- Function: closes the front of a small motor, carries the rotor's front bearing, and centres the gearbox. It must also keep gear oil out of the motor without rubbing on the shaft.
- Heights from the motor's joint face, gearbox side positive.
- Motor case: 75 mm bore, 6 mm deep.
- Gearbox: 73 mm register, entered by 2 mm. Inside it, gearbox parts up to 53 mm across hang down to -1 mm, round a free middle 16.4 mm across. The gearbox is filled with lithium grease, which bleeds some oil.
- Bearing: 30 x 9 mm, from -14.5 to -5.5 mm, with a wave washer 1.5 mm high in front of it. The ring must slide. Radial load about 80 N.
- Shaft: 10 mm through the shield, up to the joint face, where it steps down.
- Winding ends begin at radius 22.6 mm and reach up to -12 mm.
- Motor may stand below the gearbox; 5,000 a year.

Three round fits on one axis decide how this part is made. It is die-cast in A380, then pilot, rim, bearing seat and shaft hole are turned in one chucking. The rim is 75.08 mm, a press fit in the case. The pilot is 72.97 mm, so the gearbox slides on.

A lip seal would rub, so I use a gap. The hole is 10.3 mm, 0.15 mm clear of the shaft, and a collar round it stands 1.5 mm above the web. The shaft's step flings oil over the collar into a dish 67 mm wide, which holds 5 cm³ before any can spill back. At rest nothing is flung, so this gap suits a grease fill, not an oil bath.

The web is 3 mm thick with its top at -2 mm, 1 mm clear of the gearbox's parts. The collar rises to -0.5 mm in their free middle, and clears them by 1 mm too. The bearing sits in a boss of 18 mm radius that reaches back to -15 mm, inside the winding ends.

CAD program (CadQuery, mm):

```python
"""Front shield."""

import cadquery as cq

FRAME = 80
PILOT_D = 73
PILOT_H = 2
STOCK = 0.5  # on the machined faces of die castings
CAST_FILLET = 0.8
LEAD_IN = 0.4
MOTOR_BEARING = (10, 30, 9, 16.4)  # 6200
REAR_BOSS_D = 36
SHIELD_D, SHIELD_PRESS, SHIELD_DEPTH, SHIELD_SINK, SHIELD_SLIP = 75, 0.08, 6, 0.2, 0.01
SHIELD_DISH_D, SHIELD_WEB_Z, SHIELD_WEB_T, SHIELD_BOSS_L = 67, -2, 3, 15
SHIELD_HOLE_D, COLLAR_D, COLLAR_H = 10.3, 12.6, 1.5
FRONT_SEAT_Z = -4


def half_section(*points):
    """A section of (radius, height) points, to revolve about Z."""
    return cq.Workplane("XZ").polyline(points).close()


def seat(d, depth, lead_in=LEAD_IN):
    """A bore that goes down from z = 0, with its lead-in."""
    section = half_section((0, 0), (d / 2 + lead_in, 0), (d / 2, -lead_in), (d / 2, -depth), (0, -depth))
    return section.revolve(360, (0, 0, 0), (0, 1, 0))


COLLAR_Z = SHIELD_WEB_Z + COLLAR_H
SHIELD_OUTSIDE = [((SHIELD_D + SHIELD_PRESS) / 2 - LEAD_IN, -SHIELD_DEPTH), ((SHIELD_D + SHIELD_PRESS) / 2, LEAD_IN - SHIELD_DEPTH), ((SHIELD_D + SHIELD_PRESS) / 2, -SHIELD_SINK),
                  (PILOT_D / 2 - 0.015, -SHIELD_SINK), (PILOT_D / 2 - 0.015, PILOT_H - LEAD_IN), (PILOT_D / 2 - 0.015 - LEAD_IN, PILOT_H)]


def shield_casting():
    rim, dish, web_back = SHIELD_D / 2 + STOCK, SHIELD_DISH_D / 2, SHIELD_WEB_Z - SHIELD_WEB_T
    pilot, bore, boss, hole = PILOT_D / 2 + STOCK, MOTOR_BEARING[1] / 2, REAR_BOSS_D / 2, SHIELD_HOLE_D / 2
    dish_root, back_root = (dish - 0.4, SHIELD_WEB_Z), (dish - 0.5, web_back)
    boss_root, seat_root = (boss + 0.6, web_back), (bore - 0.8, FRONT_SEAT_Z - STOCK)
    collar = (hole - 0.2, COLLAR_Z), (COLLAR_D / 2, COLLAR_Z), (COLLAR_D / 2 + COLLAR_H, SHIELD_WEB_Z)
    points = [*collar, dish_root, (dish, PILOT_H + STOCK), (pilot, PILOT_H + STOCK), (pilot + 0.2, STOCK - SHIELD_SINK),
              (rim, STOCK - SHIELD_SINK), (rim + 0.25, -SHIELD_DEPTH - STOCK), (dish, -SHIELD_DEPTH - STOCK), back_root, boss_root,
              (boss, -SHIELD_BOSS_L), (bore - 0.25, -SHIELD_BOSS_L), seat_root, (hole - 0.55, FRONT_SEAT_Z - STOCK)]
    near = cq.selectors.NearestToPointSelector
    roots = near((*dish_root, 0)) + near((*back_root, 0)) + near((*boss_root, 0)) + near((*seat_root, 0))
    section = cq.Sketch().polygon([*points, points[0]]).vertices(roots).fillet(CAST_FILLET).reset()
    return cq.Workplane("XZ").placeSketch(section).revolve(360, (0, 0, 0), (0, 1, 0))


def make_front_shield():
    inside = SHIELD_DISH_D / 2 - 2
    turning = half_section((inside, -SHIELD_DEPTH), *SHIELD_OUTSIDE, (inside, PILOT_H), (inside, PILOT_H + 1), (FRAME, PILOT_H + 1),
                           (FRAME, -SHIELD_DEPTH - 1), (inside, -SHIELD_DEPTH - 1)).revolve(360, (0, 0, 0), (0, 1, 0))
    bearing_seat = (
        seat(MOTOR_BEARING[1] + SHIELD_SLIP, SHIELD_BOSS_L + FRONT_SEAT_Z)
        .rotate((0, 0, 0), (1, 0, 0), 180)
        .translate((0, 0, -SHIELD_BOSS_L))
    )
    shaft_hole = cq.Workplane("XY").circle(SHIELD_HOLE_D / 2).extrude(SHIELD_BOSS_L, both=True)
    return shield_casting().cut(turning).cut(bearing_seat).cut(shaft_hole)


result = make_front_shield()
```
